Fabric trim is blown into a bag that hangs from a column, and this part holds it out there. The column is painted steel tube with a flat face 76 mm wide.

Take the bag's vertical axis as datum; the column's face is 184.6 mm away. On the axis sits an air conveyor with an M38 x 1.5 thread. Its 56 mm shoulder rests on top and a lock nut 44 across flats pulls up from below, with 14 mm of thread for arm and nut together. The bag is tied on underneath. A small valve, 38 x 30 mm, stands on top, 70 mm from the axis toward the column. It has two M4 screws at 84 and 56 from the axis, the first offset 10 to the right as you face the column from the bag, the second 10 to the left.

The parts and a full bag weigh about 3 kg, but expect someone to tug the bag with 100 N. One per machine, 30 a year.

A tug on the full bag is the worst load: 130 N at 185 mm is 24 N m at the column. A flat arm 64 mm wide and 6.35 mm thick has a section modulus of 430 mm³, so it sees 56 MPa. That is low enough for S235 without ribs or a fold.

It is cut by laser and its end welded to the column. At 64 mm it leaves 6 mm of the column's face on each side, so the weld runs on flat wall, clear of the rounded corners.

The conveyor passes through a 38.5 mm hole with nearly 13 mm of plate on either side, which gives the shoulder and the nut a full ring to clamp. The arm takes 6.35 mm of the 14 mm thread and leaves the rest to the nut. The valve screws into two M4 threads in the plate, so it needs no nuts below, where the bag hangs.

CAD program (CadQuery, mm):

```python
"""Bag arm."""

import cadquery as cq

T6 = 6.35
TUBE = 50.8
COLUMN_X = -1020
BAG_X = -810
SUCTION_X, SUCTION_SCREWS = -880, [(-14, 10), (14, -10)]


def moved(spots, by):
    return [(u + by[0], v + by[1]) for u, v in spots]


start = COLUMN_X + TUBE / 2 - BAG_X

arm = (
    cq.Workplane("XY", origin=(start, 0, 0))
    .box(35 - start, 64, T6, centered=(False, True, False))
    .edges("|Z")
    .fillet(2)
)
arm = arm.cut(cq.Workplane("XY").circle(38.5 / 2).extrude(T6))
arm = arm.cut(
    cq.Workplane("XY")
    .pushPoints(moved(SUCTION_SCREWS, (SUCTION_X - BAG_X, 0)))
    .circle(4 / 2)
    .extrude(T6)
)

result = arm
```
